A quadcopter's status and charge lights sit on the underside of its main board, inside the hull. Pupils must see them from outside, so this part brings the light down through the bottom cover.

Take the cover's outer face as zero and measure upward. The cover is 1.0 thick and has a round hole of 2.8. The board's face is at 8.0, and the lamps need the last 1.2 below it. A shield can stands 3.2 from the hole's axis, from 6.2 upward, and the nearest vent slot starts 4 from the axis.

The part is fitted from inside, before the cover goes on. It must not stick out below the cover or fall through it. It carries no load. Yearly need: 50,000.

A clear polycarbonate rod, 6.7 long, fills the way from the cover's outer face to 1.3 below the board. That keeps it off the lamps but close enough to catch their light.

The lower end is 2.66 across, so it drops into the 2.8 hole with 0.07 all round, and its tip is slightly tapered to find the hole. A collar, 4.2 across and 1 thick, rests on the cover's inner face, stops the rod flush with the outside and gives the glue a place. It stays clear of the vent slots. Above it the rod narrows from 3.0 to 2.8 for release from the mould.

The mould parts under the collar and is gated in the collar's edge. Both end faces are then free of gate marks and can be polished, which is what the light needs.

The part in build123d (millimetres):

```python
"""Light guide. Leads the status and charge lights down through the belly cover. z runs up, and the cover's outer face lies at z = 10.6."""

from build123d import *

SHELL = 1.0  # thickness of the cover
PCB = 0.8
BELLY_FLAT = (10.6, 10.5, -27, 27.5, 6, 6)
LIGHT_D = 2.8
LIGHT_COLLAR = 0.7
BOARD_Z = 19.4
PARTS_Z = BOARD_Z - PCB

low, r = BELLY_FLAT[0], LIGHT_D / 2
with BuildPart() as guide:
    with BuildSketch(Plane.XZ):
        Polygon((0, low), (r - 0.2, low), (r - 0.07, low + 0.2), (r - 0.07, low + SHELL), (r + LIGHT_COLLAR, low + SHELL), (r + LIGHT_COLLAR, low + SHELL + 1), (r + 0.1, low + SHELL + 1),
                (r, PARTS_Z - 1.3), (0, PARTS_Z - 1.3), align=None)
    revolve(axis=Axis.Z)

result = guide.part
```
